We need 400 drain pipes a year for a slide stainer, each carrying up to 8 L/min of rinse water with traces of dye, alcohol and xylene from a gutter out through the rear panel. Taking the panel's outer face as datum, the gutter's stainless end plate has its inner face 181.5 mm in front, with a 28.2 mm hole for the pipe, and the panel has a 31 mm hole on the same level axis and must come off over the pipe. Behind the panel a rubber elbow or a hose of 28 mm bore is pushed on and held by a 9 mm band clamp; the elbow's straight end begins 21.5 mm behind the panel and its bend 51.5 mm behind.

A hose of 28 mm bore and a 28.2 mm hole both call for a 28 mm outside diameter, so a plain length of stainless 304 tube does the job, sawn square at both ends. Stainless can be welded to the gutter's plate and stands what the water carries.

The wall is 1.5 mm, which leaves a 25 mm bore of 491 mm². At 8 L/min the water moves at 133,000 / 491 = 270 mm/s, so the bore is ample for a drain that runs by gravity.

The pipe is 225 mm long. Its inner end is flush with the face of the end plate, so nothing stands in the gutter. The outer end reaches 43.5 mm behind the panel: the elbow covers 22 mm of it, more than twice the clamp's width, and the pipe stops 8 mm before the bend. With no bead or flange on the tube, the panel passes over it with 1.5 mm to spare all round.

The model, in CadQuery:

```python
"""Drain pipe. x runs forward along its axis, from 1.5 mm behind the rear panel's outer face."""

import cadquery as cq

GUTTER_X = (183, 333)
DRAIN_D = 28
PIPE_WALL = 1.5
DRAIN_END = -42

result = (
    cq.Workplane("YZ", origin=(DRAIN_END, 0, 0))
    .circle(DRAIN_D / 2)
    .circle(DRAIN_D / 2 - PIPE_WALL)
    .extrude(GUTTER_X[0] - DRAIN_END)
)
```
